Two LR44 cells lie face to face in a plastic well, and at each end a contact takes 50 mA to a soldered lead, 110 mA if the motor stalls.
- Datum: the floor of the contact's slot, at the inner face of the well's end wall; mm.
- Slot: 0.2 thick and 5.8 wide. Two lips in front of it, 0.9 wide at the sides, rise 1.5; it is open between them.
- Cell: 11.6 across, centre 6.15 up, its face 1.15 from the wall. Thin cells leave 1.55.
- End wall: 1.15 thick, top 10.9 up. The lead, 0.5 thick, is soldered on its outer side.
- A rib of the housing passes 11.65 up and may hold the contact down.
- It drops in from above, without fasteners, and survives many changes of cells.
- 600,000 a year.

I stamp it from 0.15 mm spring steel strip and nickel plate it, so that it springs, conducts and solders. A plate 5.6 mm wide and 10.4 mm tall stands in the slot. The leaf is cut out of its own middle, 3.4 mm wide, and so passes between the lips. It starts 1.2 mm up, just under their tops, so the lips take its root moment.

The leaf leans out 9 degrees and bends back to a smooth crest on the cell, about 6.4 mm from its root. That gives 3EI/L³ = 2.2 N per mm. Formed 0.75 mm further out than it sits, it would press with 1.7 N on a rigid root; with some give in the foot I expect about 1.3 N, and less on thin cells.

At the top a 2 mm tag folds over the wall, with 1.4 mm between its legs, and ends in a 0.8 mm hole for the lead. All bends have a 0.6 mm inner radius, four times the thickness.

The model, in build123d:

```python
"""Contact, lying flat with its leaf up: y runs up from the slot's floor, and z from the end wall's inner face toward the cell.
In use it stands in its slot, with its solder tag folded over the slot's wall.
The leaf is drawn as it sits on the cell, its crest 1.15 from the wall; it is formed with its crest 1.9 from the wall."""

import math
from build123d import *

CELL_H = 5.4
CONTACT_T = 0.15
CONTACT_W = 5.6
CONTACT_Y = 6.55
CONTACT_H = 10.4
BEND_R = 0.6
TAG_W, TAG_BEND, TAG_FLAT, TAG_L, TAG_HOLE = 2, 10.7, 0.2, 2.4, 0.8
LEAF_W, LEAF_SLOT, LEAF_ROOT, LEAF_TIP, LEAF_WINDOW, LEAF_ANGLE, TIP_ANGLE = 3.4, 0.3, 1.2, 0.6, 8.8, 9, 30
LEAF_L = (CONTACT_Y - CELL_H - CONTACT_T - (2 * BEND_R + CONTACT_T) * (1 - math.cos(math.radians(LEAF_ANGLE)))) / math.sin(math.radians(LEAF_ANGLE))


def span(x0, x1, y0, y1, mode=Mode.ADD):
    """A rectangle from side to side, in the open sketch."""
    with Locations(((x0 + x1) / 2, (y0 + y1) / 2)):
        Rectangle(abs(x1 - x0), abs(y1 - y0), mode=mode)


def rod(places, d, start, end, taper=0, mode=Mode.ADD, plane=Plane.XY):
    """Round posts or holes in the open part, from start to end along the plane's normal; d at the start."""
    with BuildSketch(plane.offset(start)) as rounds:
        with Locations(*places):
            Circle(d / 2)
    extrude(rounds.sketch, end - start, taper=taper, mode=mode)


middle = BEND_R + CONTACT_T / 2
with BuildPart() as contact:
    with BuildSketch() as flat:
        span(-CONTACT_W / 2, CONTACT_W / 2, 0, CONTACT_H)
        fillet(flat.vertices(), 0.3)
        span(-LEAF_W / 2 - LEAF_SLOT, LEAF_W / 2 + LEAF_SLOT, LEAF_ROOT, LEAF_WINDOW, Mode.SUBTRACT)
    extrude(amount=CONTACT_T)
    with BuildSketch(Plane.YZ):
        with BuildLine():
            root = JernArc((LEAF_ROOT, CONTACT_T / 2), (1, 0), middle, LEAF_ANGLE)
            leaf = Line(root @ 1, root @ 1 + (root % 1) * LEAF_L)
            crest = JernArc(leaf @ 1, leaf % 1, middle, -TIP_ANGLE)
            Line(crest @ 1, crest @ 1 + (crest % 1) * LEAF_TIP)
        trace(line_width=CONTACT_T)
    extrude(amount=LEAF_W / 2, both=True)
    with BuildSketch(Plane.YZ):
        with BuildLine():
            tag = Line((CONTACT_H, CONTACT_T / 2), (TAG_BEND, CONTACT_T / 2))
            for length in (TAG_FLAT, TAG_L):
                bend = JernArc(tag @ 1, tag % 1, middle, -90)
                tag = Line(bend @ 1, bend @ 1 + (bend % 1) * length)
        trace(line_width=CONTACT_T)
    extrude(amount=TAG_W / 2, both=True)
    rod([(0, TAG_BEND - TAG_L + TAG_W / 2)], TAG_HOLE, -3 * BEND_R, -BEND_R, mode=Mode.SUBTRACT)

result = contact.part
```
